An induction rotor needs a conductor in every slot, all joined at both ends of its laminated core.

Datum: the core's end faces, on the axis.

- Core: 89.3 mm across, 140 mm long, twisted by 10° from end to end.
- 28 closed slots. Each joins two round ends: radius 2.38 mm, centred 41.77 mm from the axis, and radius 1.21 mm, centred 31.36 mm from it.
- At each end a steel balance ring surrounds the conductor. Its skirt has an 84 mm bore and runs from 2.3 to 7.3 mm off the core, where its floor lies.
- The shaft's collar is 47 mm across.
- The rotor must pass a 90 mm stator bore.
- Four poles, 12,000 rpm, 30.6 N m peak; the conductor gets hotter than the steel rings.
- 2,000 a year.

Closed, twisted slots rule out bars pushed in from the end, so the cage is die cast straight into the stack. A380 flows well into slots only 2.4 mm wide at their narrow end. It conducts less well than pure aluminium, and the extra loss is accepted.

Each end ring fills the room it has. A foot 2 mm high and 88.5 mm across covers the slots' full depth. Above it the ring is turned to 83.94 mm, 0.06 mm under the skirt, so that the hot ring comes to bear on steel. It ends 7 mm off the core and leaves 0.3 mm to the floor for growth.

The ring's bore is 59 mm at the core, clear of the collar, with 3° of draft. That leaves about 90 mm² of section. A ring carries 2.25 times a bar's current, and a bar has 49 mm², so the ring runs at 1.2 times the bars' current density.

CAD program (build123d, mm):

```python
"""Cage."""

import math
from build123d import *

LEAD_IN = 0.5
CORE_L = 140
SLOTS = 36
ROTOR_D = 89.3
BARS, ROTOR_TOOTH, BRIDGE, BAR_DEPTH, SKEW = 28, 4.6, 0.5, 14, 360 / SLOTS
END_RING_D, END_RING_ID, END_RING_L, END_RING_FOOT, END_RING_SEAT = 88.5, 59, 7, 2, 84
SKIRT_PLAY = 0.06


def turned(points, z=0):
    """The half section of a round piece from (diameter, z) or (diameter, z, "c" or "r", size) for a chamfer or radius."""
    with BuildSketch(Plane.XZ) as section:
        with BuildLine():
            Polyline([(p[0] / 2, p[1] - z) for p in points], close=True)
        make_face()
        for d, at, kind, size in (p for p in points if len(p) == 4):
            corner = section.vertices().sort_by_distance((d / 2, at - z, 0))[0]
            (chamfer if kind == "c" else fillet)(corner, size)
    return section.sketch


def bar_shape(inset=0):
    """The slot on +X: two round ends that touch the flanks of its teeth."""
    half, top = math.radians(180 / BARS), ROTOR_D / 2 - BRIDGE
    ends = []
    for tip, way in ((top, 1), (top - BAR_DEPTH, -1)):
        centre = (tip + way * ROTOR_TOOTH / 2) / (1 + way * math.sin(half))
        r = abs(tip - centre) - inset
        ends.append([(centre - r * math.sin(half), way * r * math.cos(half)), (centre + way * r, 0), (centre - r * math.sin(half), -way * r * math.cos(half))])
    with BuildSketch() as slot:
        with BuildLine():
            for end, other in (ends, ends[::-1]):
                ThreePointArc(*end)
                Line(end[2], other[0])
        make_face()
    return slot.sketch


def cage_bar():
    """One bar, which follows the skew from face to face of the core; the steps from sheet to sheet are left off"""
    with BuildPart() as bar:
        for k in range(3):
            with BuildSketch(Plane.XY.offset(k * CORE_L / 2)):
                add(bar_shape(0.03), rotation=k * SKEW / 2)
        loft()
    return bar.part


def end_ring(face, way, stock=0):
    rise = math.tan(math.radians(3))
    foot, end = face + way * END_RING_FOOT, face + way * (END_RING_L + stock)
    seat = END_RING_SEAT - SKIRT_PLAY + 2 * stock
    return turned([(END_RING_ID, face), (END_RING_D, face), (END_RING_D - 0.3, foot), (seat + (0.6 if stock else 0), foot), (seat, end) if stock else (seat, end, "c", LEAD_IN), (END_RING_ID + 2 * rise * (END_RING_L + stock), end)])


with BuildPart() as cage:
    revolve(end_ring(0, -1), Axis.Z)
    revolve(end_ring(CORE_L, 1), Axis.Z)
    with PolarLocations(0, BARS):
        add(cage_bar())

result = cage.part
```
